Something has to hold a row of 24 plastic terminal slices and their end plate together as one block, and let it come apart again if a terminal breaks. Two of these go into every circuit breaker, so 6,000 a year.

The stack measures 234.6 mm between the two faces you pull on. A straight hole runs right through it, 2.7 wide for 3 mm in each moulding and 5 wide for the 6.65 mm up to the next. At the near end the hole comes out on a plastic spigot 5 mm in diameter; at the far end, on a flat plastic wall. Both ends are free beyond the faces.

There is no load except keeping the slices shut while wires are screwed in and tugged. The plastic must not be crushed. Indoors, dry, 40 °C outside the cubicle. The neighbouring circuits are at 220 V and are insulated from the hole.

A long thin tie with one head suits cold heading: the wire is cut, one end is upset and the other is reduced to about 2.2, pointed, and gets a rolled thread, which brings it back up to 2.5. Turning a shaft of 2.5 x 238 would be slow, and it would whip. C10C upsets without cracking, and zinc keeps it from rusting.

The shank is 2.5 in a hole of 2.7, so it slides through 25 mouldings that aren't perfectly in line. But a square end would catch on the spigots: leaning 0.2 in the first 3 mm, it can reach the next narrow hole 0.54 off centre, where only 0.1 is free. So the far end has a chamfer of 0.5 x 45°, which leaves its face 1.5 wide. The face's edge then comes at most 0.75 + 0.54 = 1.29 from the hole's middle, inside the hole's radius of 1.35, and the chamfer leads the rod in. The head is 4.5 wide and 1.2 high. It stays within the 5 mm spigot and bears on about 10 mm² of plastic, enough for a light pull.

Under the head the rod is 237.6 long. That leaves 3 beyond the stack, room for a standard M2.5 nut 2 high, a turn of thread and the chamfer. The nut comes off again when a slice has to be changed.

CAD program (CadQuery, mm):

```python
"""Slice rod."""

import cadquery as cq

WAYS, WAY_PITCH = 24, 9.65
SLICE_WALL = 1.5
STACK_HALF = (WAYS * WAY_PITCH + SLICE_WALL) / 2
ROD_D = 2.5
ROD_HEAD = (4.5, 1.2)
ROD_END = 3
ROD_CHAMFER = 0.5  # leads the far end into the next slice's hole
SPIGOT_LONG = 1.5
END_HALF = 131.5

ROD_GRIPS = {"Slice rod": 2 * STACK_HALF + SPIGOT_LONG, "Block rod": 2 * END_HALF}
name = "Slice rod"

head = cq.Workplane("XY").circle(ROD_HEAD[0] / 2).extrude(-ROD_HEAD[1])
rod = cq.Workplane("XY").circle(ROD_D / 2).extrude(ROD_GRIPS[name] + ROD_END).faces(">Z").edges().chamfer(ROD_CHAMFER)

result = head.union(rod)
```
